Please design the lower body of a 3.2 kg robot vacuum, 50,000 a year. Datum: floor under its centre, z up, front toward −y, mm.

- Upper shell: meets it at z 66, radius 161.2 in front, 168.5 behind, rear facet at y 165.5. Its eight screw bosses end at z 62, at (±153, 30), (±95, 122), (±88, −84), (±30, −147).
- Wheels 70 × 17 at x ±115, y 0. Their arms swing 26 degrees about y −59.5, z 35, on journals of 29 mm at x ±103 and 8 mm at x ±142. Housings close these from above, on screws at (±108, −83.2), (±120, 45.4), (±149.3, −7).
- Roller frame: 5 mm pivots at y −49, z 16.5, x 96.6 and −84.1. A cap holds each down, with a screw at y −56 and a peg at y −61. A bellows leads the dirt from the frame to the bin, through an opening of 73.6 × 27.6 at x 0, z 30.
- Caster: 4 mm stem at y −131.
- Bin: 160 wide, from y 48 to the rear, slides out backward.
- Battery: 70 × 37 × 37, from below, at (−24, −80). A door closes its bay, on screws at (−24, −106), (−24, −55). The socket for its plug snaps in from below at (−1, −55.4), z 38, through an opening of 13.2 × 5.6.
- Main board: z 55, screws at (±72, −86), (±40, −126).
- Bumper: moves back 4 mm, and 3 mm to either side. Its 4 mm guide pegs stand at (±150, −32), its springs at (±46, −152), z 42.
- Fan: 66 mm across at (50, −57), from z 26 to 48. It stands on rubber washers, on three posts that end at z 22, 38 mm from its axis at 135, 230 and 290 degrees.
- Air duct: underside at z 51, screws at (14, −40), (133.5, 56.2), (94.7, 109.6). It roofs the room behind the side vents.
- Side brush drive: 12 mm neck at (−100, −104), M2.5 screws at (−75, −105), (−84, −123).
- Cliff sensors: 12 × 8, at (±58, −135), (±122, −85). Wall sensor: screw at (−150, −16.5), seat at z 35. Speaker: 28 mm, at (−122, 78).
- Bottom cover: lies under the floor, screws at (±34, −112), (±136, 45), (±89, 92).

One wheel may carry 32 N. It must ride up 20 mm sills.

Drives, battery and board stand on this piece, so one ABS moulding holds their positions. The floor is 2.4 mm thick and the walls 2 mm; the wells, the bin bay and the battery bay stiffen it as boxes.

The wheel arms drop into half bores that are open at axle height, z 35, and the housings supply the other halves. The roller's pivots lie in open saddles for the same reason: arms and roller frame go in from above.

Ahead of y −20 the outer wall stops at z 35, which leaves the front open for the bumper's switches and springs. From y −141 the floor rises at 30 degrees, to lift the nose over a sill.

The shell's eight posts are hollow from below, so the screws go up inside them and thick spots are avoided. Collars on four posts locate the shell. Slides form the side vents, the dirt opening toward the bin and the bumper's spring pegs.

As drawn, the board's post at (72, −86) touches the fan, which must hang free in its rubber washers: their axes are 36.4 mm apart, and the radii at z 26 are 33 mm and 3.4 mm. Before the mould is cut, this post and its hole in the board must move to (73, −87), which leaves 1.4 mm.

The model, in build123d:

```python
"""Chassis."""

import math
from functools import cache
from build123d import *

EDGE = 0.3  # lead-in of bores
WALL = 2
DRAFT = 0.6
SHUT_OFF = 4  # lean of an edge along which cavity and core shut on each other
CORNER_R = WALL / 2  # inside corners between walls
PLAY = 0.25  # between mouldings that move on each other
BOSS_D, PILOT_D, PASS_D, PILOT_DEPTH = 6.2, 2.3, 3.2, 8.5  # for 2.9 tapping screws
SMALL_BOSS_D = 4.8
SMALL_PILOT_D = 1.75
SMALL_PILOT_DEPTH = 5.5
FRONT_R = 161.2
REAR_R = 168.5
COVER_R = 153
SLANT = 33
SHELL_END = (153, 6)
REAR_FLAT_Y = 165.5  # facet that meets the dock
FLOOR_Z = 10
PAN_Z = 12.4
SEAM_Z = 66
COVER_SPRUE = (0, 50)
STUB_ROOM_D = 8
STUB_ROOM_H = 0.6
LOW_WALL_Y = -20  # ahead of this the chassis wall ends at axle height
NOSE_Y, NOSE_ANGLE = -141, 30  # the floor rises from here, to ride up a 20 mm threshold
SHELL_POSTS = [(s * x, y) for x, y in ((153, 30), (95, 122), (88, -84), (30, -147)) for s in (1, -1)]
POST_Z, PILOT_POSTS, COLLAR_H = 62, SHELL_POSTS[2:6], 2.4  # collars on these posts locate the upper shell
BOTTOM_R, BOTTOM_SCREWS = 151, [(s * x, y) for x, y in ((34, -112), (136, 45), (89, 92)) for s in (1, -1)]
BUMPER_Z = 24.7
BUMPER_TRAVEL = 4
BUMPER_SWAY = 3
GUIDE_PEG = (150, -32)
GUIDE_PEG_D = 4
GUIDE_POCKET = (143.6, 175, -38.5, -21)
BUMPER_SPRING_X = 46
BUMPER_SPRING_Z = 42
BUMPER_SPRING_Y = -152
WHEEL_R = 35
WHEEL_STAGES = [(0.5, 12, 30), (0.6, 12, 34), (0.7, 12, 37), (0.8, 12, 33)]  # module, pinion, wheel: 60 to 1
GEAR_X = [sum(m * (a + b) / 2 for m, a, b in WHEEL_STAGES[:k + 1]) for k in range(4)]  # from the motor's axis
ARM_L = GEAR_X[-1]
SLEEVE_R = 14.5
TRUNNION_R = 4
WELL = (104, 141.4, -75.3, 37.5)
HOUSING_SCREWS = [(108, -83.2), (120, 45.4), (149.3, -7)]
CASTER_Y = -131
CASTER_WELL_R = 22
CASTER_ROOF_Z = 28
STEM_D = 4
STEM_GROOVE_Z = 40.2
HOOD_X = -79
POCKET_END_X = 91.5
PIVOT_Y, PIVOT_Z, PIVOT_R, PIVOT_XS, PIVOT_SCREW_Y = -49, 16.5, 2.5, (96.6, -84.1), -56
PIVOT_PEG_Y = -61  # keeps the cap from turning on its screw
CASE_T = 14
THROAT = (-32, 32, 21, 39)
THROAT_WINDOW = 4.8
GUARD_LIP = (-25, 9.4)
BRUSH_AT = (-100, -104)
BRUSH_MOTOR_SCREWS = [(25, -1), (16, -19)]
BIN_X = 80
BAY_Y = 46
GRIP_X = 28
FAN_AT = (50, -57)
FAN_Z = 19
FAN_EAR_R = 38
FAN_EAR_ANGLES = (135, 230, 290)
DUCT_Z = 51
DUCT_SCREW_AT = (14, -40)
PLENUM_SCREW = (33, 141)
VENT_ANGLE = 36
PLENUM_HALF = 27
PLENUM_R = 140
BATTERY_BAY, BATTERY, BATTERY_SCREWS = (-60, 12, -100, -61), (70, 37, 37), [(-24, -106), (-24, -55)]
BATTERY_ROOF_Z = PAN_Z + BATTERY[2] + 0.6
PLUG_BAY = (-17, 10, -63, -51)
PLUG_BAY_Z = 38
PLUG_AT = (-1, -55.4)
PLUG = (13.2, 5.6)
BOARD_Z, BOARD_HOLES = 55, [(s * x, y) for x, y in ((72, -86), (40, -126)) for s in (1, -1)]
CLIFFS, CLIFF = [(s * x, y) for x, y in ((58, -135), (122, -85)) for s in (1, -1)], (12, 8)
SPEAKER_AT, SPEAKER_D, WALL_SENSOR_POST = (-122, 78), 28, (-150, -16.5)


def rect(x0, x1, y0, y1, r=0):
    with BuildSketch() as s:
        with Locations(((x0 + x1) / 2, (y0 + y1) / 2)):
            RectangleRounded(abs(x1 - x0), abs(y1 - y0), r) if r else Rectangle(abs(x1 - x0), abs(y1 - y0))
    return s.sketch


def panel(w, h, r=0, at=(0, 0)):
    return rect(at[0] - w / 2, at[0] + w / 2, at[1] - h / 2, at[1] + h / 2, r)


def disc(d, *centres):
    with BuildSketch() as s:
        with Locations(*(centres or [(0, 0)])):
            Circle(d / 2)
    return s.sketch


def poly(points, r=0):
    turn = sum(a[0] * b[1] - a[1] * b[0] for a, b in zip(points, [*points[1:], points[0]]))
    with BuildSketch() as s:
        Polygon(*(points if turn > 0 else points[::-1]), align=None)
        if r:
            fillet(s.vertices(), r)
    return s.sketch


def hull(*circles):
    """The outline of a belt round circles (x, y, r), listed anticlockwise."""
    pairs = list(zip(circles, [*circles[1:], circles[0]]))
    normals = [math.degrees(math.atan2(b[1] - a[1], b[0] - a[0]) - math.acos((a[2] - b[2]) / math.dist(a[:2], b[:2]))) for a, b in pairs]
    with BuildSketch() as s:
        with BuildLine():
            for k, (a, b) in enumerate(pairs):
                start, sweep = normals[k - 1], (normals[k] - normals[k - 1]) % 360
                ThreePointArc(*(polar(a[2], start + sweep * t, a) for t in (0, 0.5, 1)))
                Line(polar(a[2], normals[k], a), polar(b[2], normals[k], b))
        make_face()
    return s.sketch


def grown(sketch, by):
    with BuildSketch() as s:
        add(sketch)
        offset(amount=by, kind=Kind.INTERSECTION)
    return s.sketch


def pattern(sketch, count, start=0):
    with BuildSketch() as s:
        with PolarLocations(0, count, start):
            add(sketch)
    return s.sketch


def polar(r, angle, about=(0, 0)):
    return about[0] + r * math.cos(math.radians(angle)), about[1] + r * math.sin(math.radians(angle))


def shifted(points, by):
    return [(x + by[0], y + by[1]) for x, y in points]


def both_sides(points):
    return [(s * x, y) for x, y in points for s in (1, -1)]


def prism(sketch, a, b, axis="Z", draft=None):
    """The sketch extruded from a to b on an axis, narrowing by the draft; lands of 3 mm or less stay straight."""
    plane, sign = {"X": (Plane.YZ, 1), "Y": (Plane.XZ, -1), "Z": (Plane.XY, 1)}[axis]
    start, way = plane.offset(sign * a), plane.z_dir * sign * (b - a)
    angle = DRAFT * (abs(b - a) > 3.01) if draft is None else draft
    solids = [Solid.extrude(start * face, way) for face in sketch.faces()]
    if angle:
        walls = lambda solid: [f for f in solid.faces() if abs(f.normal_at().dot(plane.z_dir)) < 0.5]
        solids = [s.draft(walls(s), Plane(start.origin, z_dir=way), angle) for s in solids]
    return Part(solids)


def pad(sketch, a, b, axis="Z", draft=None):
    add(prism(sketch, a, b, axis, draft))


def cut(sketch, a, b, axis="Z", draft=None):
    add(prism(sketch, a, b, axis, draft), mode=Mode.SUBTRACT)


def bore(sketch, a, b, axis="Z"):
    cut(sketch, a, b, axis, 0)


def lead_in(d, centres, mouth, way, axis="Z"):
    """Chamfers bores of diameter d that run from mouth toward way (1 or -1)."""
    cut(disc(d + 2 * EDGE, *centres), mouth, mouth + way * 1.5 * EDGE, axis, 45)


def remove(*solids):
    add(list(solids), mode=Mode.SUBTRACT)


def bosses(points, root, top, small=False, axis="Z", wall=WALL, deeper=0):
    """Screw bosses from root to top, with pilot holes; tall ones are cored from the other side of their wall."""
    d, pilot, depth = (SMALL_BOSS_D, SMALL_PILOT_D, SMALL_PILOT_DEPTH) if small else (BOSS_D, PILOT_D, PILOT_DEPTH)
    way = math.copysign(1, top - root)
    pad(disc(d, *points), top, root, axis, -1 if small else -DRAFT)
    cut(disc(pilot + 0.1, *points), top, top - way * (depth + deeper), axis, 0.8 if small else DRAFT)
    lead_in(pilot + 0.1, points, top, -way, axis)
    if abs(top - root) > depth + 6:
        cut(disc(d - 2.4, *points), top - way * (depth + 1.5), root - way * wall, axis, -DRAFT)


def pilot_collars(points, root, top):
    """Rings that take a screw boss of the mating piece."""
    pad(disc(BOSS_D + 3, *points), root, top)
    cut(disc(BOSS_D + 0.3, *points), root, top, draft=-DRAFT)
    lead_in(BOSS_D + 0.3, points, top, math.copysign(1, root - top))


def inside_corners(part):
    """The sharp edges in which two faces meet hollow."""
    first, hollow = {}, ShapeList()
    for face in part.faces():
        for edge in face.edges():
            at, other = edge @ 0.5, first.setdefault(edge, face)
            if face.normal_at(at).cross(edge % 0.5).dot(other.normal_at(at)) > 0.6:
                hollow.append(edge)
    return hollow


def round_inside(part, r=CORNER_R, where=lambda at: True):
    """Rounds the inside corners that the piece has so far, or those whose middles lie somewhere."""
    fillet(inside_corners(part).filter_by(lambda edge: where(edge @ 0.5)), r)


def level(*heights):
    return lambda at: any(abs(at.Z - z) < 0.01 for z in heights)


def behind(point):
    """All that lies behind the two slanted lines through this point and its mirror image."""
    (x0, y0), (x1, y1) = polar(-15, SLANT, point), polar(40, SLANT, point)
    return poly([(-x0, y0), (x0, y0), (x1, y1), (x1, 200), (-x1, 200), (-x1, y1)])


@cache
def body_outline():
    return disc(2 * FRONT_R) + (disc(2 * REAR_R) & behind(SHELL_END) & rect(-200, 200, -200, REAR_FLAT_Y))


def at_vents(across, out):
    """A point so far out toward the vents, and so far across."""
    return polar(across, VENT_ANGLE - 90, polar(out, VENT_ANGLE))


def vent_rect(half, near, far, r=0):
    return Rot(0, 0, VENT_ANGLE - 90) * rect(-half, half, near, far, r)


DUCT_SCREWS = [DUCT_SCREW_AT, *[at_vents(*at) for at in both_sides([PLENUM_SCREW])]]


def well_outline(side, by=0):
    return rect(side * (WELL[0] - by), side * (WELL[1] + by), WELL[2] - by, WELL[3] + by, 2 + by)


def door_outline():
    return grown(rect(*BATTERY_BAY[:3], PLUG_BAY[3], 2), 2.5) + hull(*[(*p, 4.5) for p in BATTERY_SCREWS])


def roller_opening():
    return rect(HOOD_X - 2, POCKET_END_X + 4, GUARD_LIP[0] - 1, 38.5, 2) + rect(HOOD_X - CASE_T - 6, HOOD_X + 3, -33, 38.5, 2)


def speaker_grille():
    return disc(3.2, SPEAKER_AT, *[polar(r, a, SPEAKER_AT) for r, step in ((5, 60), (10, 30)) for a in range(0, 360, step)])


def saddles(side):
    """The bores in which a wheel arm swings; chassis and wheel housing each hold half."""
    at = (-ARM_L, WHEEL_R)
    return [prism(disc(2 * (SLEEVE_R + PLAY), at), side * (WELL[0] + 1), side * (WELL[0] - 3), "X", 0),
            prism(disc(2 * (TRUNNION_R + PLAY), at), side * (WELL[1] - 1), side * (WELL[1] + 3.2), "X", 0)]


def nose(z):
    """What lies under the ramp whose foot is at height z."""
    slope = math.tan(math.radians(NOSE_ANGLE))
    return prism(poly([(NOSE_Y + 10, z - 10 * slope), (NOSE_Y - 30, z + 30 * slope), (NOSE_Y - 30, z - 10 * slope)]), -110, 110, "X", 0)


def guide_slot(side):
    """A V that centres the bumper, and drives it back onto its switches when it is pushed from the side."""
    x, y, r, end = side * GUIDE_PEG[0], GUIDE_PEG[1], GUIDE_PEG_D / 2 + PLAY, BUMPER_TRAVEL + 0.6
    return hull(*[(x + u, y + v, r) for u, v in ((0, PLAY), (BUMPER_SWAY, BUMPER_SWAY), (BUMPER_SWAY, end), (-BUMPER_SWAY, end), (-BUMPER_SWAY, BUMPER_SWAY))])


def chassis_notches():
    """Where the wall is open to the top: behind the bumper, and for the bin."""
    return [prism(rect(-175, 175, -175, LOW_WALL_Y), SEAM_Z, WHEEL_R, draft=SHUT_OFF), prism(rect(-BIN_X - 0.4, BIN_X + 0.4, BAY_Y - 0.55, 180), SEAM_Z, PAN_Z)]


def chassis_windows():
    vents = Sketch([rect(y, y + 17, z, z + 3).face() for y in (78, 98) for z in range(16, 50, 5)])
    return {"+X": prism(vents, 118, 160, "X", 0), "+Y": prism(grown(rect(*THROAT, 3), THROAT_WINDOW), BAY_Y - 4, BAY_Y + 1, "Y", 0)}


outside, (front_notch, bin_bay) = prism(body_outline(), SEAM_Z, FLOOR_Z), chassis_notches()
guide_z, (x0, x1, y0, y1), caster = BUMPER_Z + 0.3, GUIDE_POCKET, (0, CASTER_Y)
with BuildSketch() as inside:
    add(grown(body_outline(), -WALL))
    fillet(inside.vertices().filter_by(lambda v: abs(v.X) > COVER_R and v.Y > 1), WALL)
with BuildPart() as p:
    add(outside)
    remove(prism(inside.sketch, SEAM_Z, PAN_Z) - nose(PAN_Z), front_notch)
    # Bin bay and its bulkhead
    pad(rect(-BIN_X - 2.6, BIN_X + 2.6, BAY_Y - 2.6, 180), PAN_Z, SEAM_Z)
    for s in (1, -1):  # blunt the corners at the outer wall
        pad(poly([(s * (BIN_X + 1), 140), (s * (BIN_X + 6.5), 143.5), (s * (BIN_X + 1), 146)]), PAN_Z, SEAM_Z)
    remove(bin_bay)
    cut(rect(-90, 90, BAY_Y - 8, BAY_Y + 0.5), SEAM_Z, DUCT_Z)
    cut(rect(-GRIP_X - 0.6, GRIP_X + 0.6, BOTTOM_R + 0.5, 180, 3), FLOOR_Z, PAN_Z)  # for the lip under the bin
    # Wells of caster and wheels, and the plenum behind the vents, which the air duct roofs
    pad(disc(2 * (CASTER_WELL_R + WALL), caster), PAN_Z, CASTER_ROOF_Z + WALL)
    for side in (1, -1):
        pad(well_outline(side, WALL), WHEEL_R, PAN_Z, draft=-DRAFT)
        pad(rect(side * (WELL[1] + 1), side * 150, -70, -62), PAN_Z, WHEEL_R)  # blunts the wedge at the outer wall
    pad(vent_rect(PLENUM_HALF + 2.4, PLENUM_R - 2.4, 172) - vent_rect(PLENUM_HALF, PLENUM_R, 175), PAN_Z, DUCT_Z)
    add(outside, mode=Mode.INTERSECT)
    round_inside(p, where=lambda at: level(PAN_Z)(at) or abs(at.X) < COVER_R and not level(DUCT_Z)(at))
    # Pockets for the bumper's guides, the tabs that seat its springs, webs to two of the duct's posts, and stiffening ribs
    for side in (1, -1):
        pad(rect(side * (x0 - 1), side * x1, y0 - WALL, y1 + WALL), PAN_Z, guide_z + WALL)
        pad(panel(9, 2.4, at=(side * BUMPER_SPRING_X, BUMPER_SPRING_Y + 1.2)), BUMPER_SPRING_Z + 5, PAN_Z, draft=-DRAFT)
        pad(panel(2, 8, at=(side * BUMPER_SPRING_X, BUMPER_SPRING_Y + 5)), BUMPER_SPRING_Z, PAN_Z, draft=-DRAFT)
        pad(panel(9, 6, at=(side * BUMPER_SPRING_X, BUMPER_SPRING_Y - 2)), WHEEL_R - 1, PAN_Z, draft=-DRAFT)
    bosses([*both_sides(HOUSING_SCREWS), WALL_SENSOR_POST], PAN_Z, WHEEL_R, wall=3)
    pad(vent_rect(PLENUM_SCREW[0] - 1.8, PLENUM_SCREW[1] - 2, PLENUM_SCREW[1] + 2) - vent_rect(PLENUM_HALF + 0.8, 0, 175), PAN_Z, DUCT_Z)
    for start, end, y in ((83, 113, 80), (-160, -138, 60), (-104, -83, 60), (-146, -83, 100), (15, 116, -106)):
        pad(rect(start, end, y - 0.7, y + 0.7), PAN_Z, PAN_Z + 3)
    add(outside, mode=Mode.INTERSECT)
    pad(disc(4.6, *both_sides([(BUMPER_SPRING_X, BUMPER_SPRING_Z)])), BUMPER_SPRING_Y + 1, BUMPER_SPRING_Y - 2, "Y")
    for side in (1, -1):
        cut(well_outline(side), WHEEL_R, FLOOR_Z)
        remove(*saddles(side))
        cut(rect(side * x0, side * x1, y0, y1), FLOOR_Z, guide_z)
        cut(guide_slot(side), guide_z, guide_z + WALL)
    # Battery bay, open below, with a niche for the pack's plug
    pad(grown(door_outline(), WALL), PAN_Z, PAN_Z + WALL)
    pad(grown(rect(*BATTERY_BAY, 2), WALL), PAN_Z, BATTERY_ROOF_Z + WALL)
    pad(grown(rect(*PLUG_BAY, 1), WALL), PAN_Z, PLUG_BAY_Z + WALL)
    round_inside(p, where=lambda at: level(PAN_Z + WALL)(at) and at.Y < 0)
    pad(disc(SMALL_BOSS_D + 1, *BATTERY_SCREWS), PAN_Z, PAN_Z + 7)
    cut(door_outline(), FLOOR_Z, PAN_Z)
    cut(rect(*BATTERY_BAY, 1.5), PAN_Z, BATTERY_ROOF_Z)
    round_inside(p, where=level(BATTERY_ROOF_Z))
    bore(disc(SMALL_PILOT_D, *BATTERY_SCREWS), PAN_Z, PAN_Z + SMALL_PILOT_DEPTH)
    cut(rect(*PLUG_BAY, 1), PAN_Z, PLUG_BAY_Z)
    cut(panel(*PLUG, at=PLUG_AT), PLUG_BAY_Z, PLUG_BAY_Z + WALL)
    # Caster well with the stem's bearing
    cut(disc(2 * CASTER_WELL_R, caster), FLOOR_Z, CASTER_ROOF_Z)
    round_inside(p, where=level(CASTER_ROOF_Z))
    pad(disc(9, caster), CASTER_ROOF_Z, STEM_GROOVE_Z - 0.2)
    pad(pattern(rect(3.5, CASTER_WELL_R + 1, -0.8, 0.8), 4, 45).moved(Pos(caster)), CASTER_ROOF_Z + WALL, CASTER_ROOF_Z + 9)
    bore(disc(STEM_D + PLAY, caster), CASTER_ROOF_Z, STEM_GROOVE_Z)
    lead_in(STEM_D + PLAY, [caster], CASTER_ROOF_Z, 1)
    # Opening and pivot saddles of the roller frame
    cut(roller_opening(), FLOOR_Z, PAN_Z)
    for x in PIVOT_XS:
        pad(rect(x - 2.7, x + 2.7, PIVOT_PEG_Y - 2.4, PIVOT_Y + 4.6), PAN_Z, PIVOT_Z)
        bore(disc(2.1, (x, PIVOT_PEG_Y)), PIVOT_Z, PIVOT_Z - 3)
        bore(disc(2 * PIVOT_R + PLAY, (PIVOT_Y, PIVOT_Z)), x - 3, x + 3, "X")
        bore(disc(SMALL_PILOT_D, (x, PIVOT_SCREW_Y)), PIVOT_Z, PIVOT_Z - SMALL_PILOT_DEPTH)
    # Posts for the upper shell, screwed from below
    pad(disc(9.4, *SHELL_POSTS), POST_Z, PAN_Z, draft=-DRAFT)
    cut(disc(6.2, *SHELL_POSTS), POST_Z - WALL, FLOOR_Z, draft=-DRAFT)
    cut(disc(PASS_D, *SHELL_POSTS), POST_Z - WALL, POST_Z)
    pilot_collars(PILOT_POSTS, POST_Z, POST_Z + COLLAR_H)
    # Posts for board, duct and fan
    bosses(BOARD_HOLES, PAN_Z, BOARD_Z, wall=3)
    bosses(DUCT_SCREWS, PAN_Z, DUCT_Z, wall=3)
    bosses([polar(FAN_EAR_R, a, FAN_AT) for a in FAN_EAR_ANGLES], PAN_Z, FAN_Z + 3)
    # Seats of the cliff sensors, the side brush's drive and the speaker
    for at in CLIFFS:
        cut(panel(*CLIFF, 1, at), FLOOR_Z, PAN_Z)
    cut(disc(12.2, BRUSH_AT) + disc(2.8, *shifted(BRUSH_MOTOR_SCREWS, BRUSH_AT)), FLOOR_Z, PAN_Z)
    pad(disc(SPEAKER_D + 3, SPEAKER_AT) - disc(SPEAKER_D + 0.2, SPEAKER_AT), PAN_Z, PAN_Z + 3)
    cut(speaker_grille(), FLOOR_Z, PAN_Z)
    pad(disc(SMALL_BOSS_D, *BOTTOM_SCREWS), PAN_Z, PAN_Z + 5)
    bore(disc(SMALL_PILOT_D, *BOTTOM_SCREWS), FLOOR_Z, PAN_Z + 3.8)
    cut(disc(STUB_ROOM_D, COVER_SPRUE), FLOOR_Z, FLOOR_Z + STUB_ROOM_H)
    remove(*chassis_windows().values(), nose(FLOOR_Z))

result = p.part
```
